Design the swivelling holder for the front support wheel of a 3 kg robot vacuum. It turns freely in a round well of the underside and carries about 9 N.

- Datum: the swivel axis and the flat underside. The floor is 8 mm below.
- Well: 20 mm radius at its mouth, narrowing to 19.8 mm at its roof, 18.2 mm up.
- Stem: steel, 4 mm, pressed into your part from below. Its head is 6.6 mm across and 1.4 mm high. It turns in the roof and is held above it.
- Wheel: 20 mm diameter, 17 mm wide, crowned, on a steel axle 2.5 × 24 mm.

The wheel must trail behind the swivel axis so that it follows every turn. Hair and grit are everywhere, and the owner should be able to pull the wheel out without tools.

A wheel of 10 mm radius on a floor 8 mm down puts the axle 2 mm above the underside. I want all the trail that the well allows. At 9 mm the wheel reaches 19 mm from the swivel axis and keeps about 0.9 mm to the well.

One ABS moulding does the rest. Its closed dome, 18.7 mm in radius at most, fills the well and leaves hair little room. The wheel's pocket has 0.5 mm at each side at its mouth, 0.35 mm at the top of the wheel's edges, since it narrows with the draft, and 1 mm above. A boss 8 mm across ends 0.2 mm under the roof and takes the load there, on a small radius, so it swivels easily. The stem is pressed into a 3.95 mm bore.

The axle snaps into seats that open downward, past a 2.3 mm throat. The floor pushes it deeper into them, so the throat holds only the wheel's own weight when the robot is lifted. The jaws are short and stiff, which is why they close by only 0.2 mm.

CAD program (CadQuery, mm):

```python
"""Caster body."""

import math
import cadquery as cq

WALL = 2
DRAFT = 0.6  # degrees
SLOPE = math.tan(math.radians(DRAFT))
CASTER_WELL_R = 20
CASTER_ROOF = 18.2
CASTER_TRAIL = 9
CASTER_AXLE_Z = 2
CASTER_WHEEL_W = 17
CASTER_POCKET_Z, STEM_D = 13, 4
CASTER_THROAT = 2.3  # keeps the 2.5 axle in its seats


def block(x0, x1, y0, y1, z0, z1, r=0):
    """A rectangular block from z0 to z1, narrowing by the draft, with upright corners of radius r."""
    sketch = cq.Sketch().rect(x1 - x0, y1 - y0)
    if r:
        sketch = sketch.vertices().fillet(r)
    origin = ((x0 + x1) / 2, (y0 + y1) / 2, z0)
    return cq.Workplane("XY", origin=origin).placeSketch(sketch.reset()).extrude(z1 - z0, taper=DRAFT)


def bowl(bottom, top, r_bottom, r_top, r):
    """A round body about the upright axis, its bottom edge rounded to r."""
    profile = (
        cq.Sketch()
        .polygon([(0, bottom), (r_bottom, bottom), (r_top, top), (0, top), (0, bottom)])
        .vertices(cq.selectors.NearestToPointSelector((r_bottom, bottom, 0)))
        .fillet(r)
        .reset()
    )
    return cq.Workplane("YZ").placeSketch(profile).revolve(360, (0, 0, 0), (0, 1, 0))


def make_caster_body():
    r, top, half = CASTER_WELL_R - 1.3, CASTER_POCKET_Z + WALL, CASTER_WHEEL_W / 2 + 0.5

    room = (
        bowl(-1.4, top + 1, r - 2.1, r - 1.6, 8.4)
        .cut(block(-half - 2, half + 2, -6, 25, -4, top))
        .cut(block(-20, 20, CASTER_TRAIL - 3.3, 25, -4, 5.5))
    )
    body = (
        bowl(-3, top, r - 0.5, r, 10)
        .cut(room)
        .cut(block(-half, half, -4, 25, -4, CASTER_POCKET_Z, 3))
    )

    # the stem's boss is STEM_D + 4 across at its free end
    height = CASTER_ROOF - 0.2 - (top - 1)
    boss = (
        cq.Workplane("XY", origin=(0, 0, top - 1))
        .circle((STEM_D + 4) / 2 + SLOPE * height)
        .extrude(height, taper=DRAFT)
    )

    # cored hole with a lead-in at the mouth
    bore_r, mouth = (STEM_D - 0.05) / 2, CASTER_POCKET_Z
    bore = (
        cq.Workplane("XZ")
        .polyline([
            (0, mouth - 0.1),
            (bore_r + 0.4, mouth - 0.1),
            (bore_r, mouth + 0.3),
            (bore_r, CASTER_ROOF),
            (0, CASTER_ROOF),
        ])
        .close()
        .revolve(360, (0, 0, 0), (0, 1, 0))
    )
    body = body.union(boss).cut(bore)

    y, z, jaw = CASTER_TRAIL, CASTER_AXLE_Z, CASTER_THROAT / 2
    axle = cq.Workplane("YZ").center(y, z).circle(2.5 / 2).extrude(12.3, both=True)  # the axle snaps in past a throat
    throat = (
        cq.Workplane("YZ")
        .polyline([(y - jaw, z), (y + jaw, z), (y + jaw, z - 1), (y + 1.9, -4), (y - 1.9, -4), (y - jaw, z - 1)])
        .close()
        .extrude(12.3, both=True)
    )
    return body.cut(axle).cut(throat)


result = make_caster_body()
```
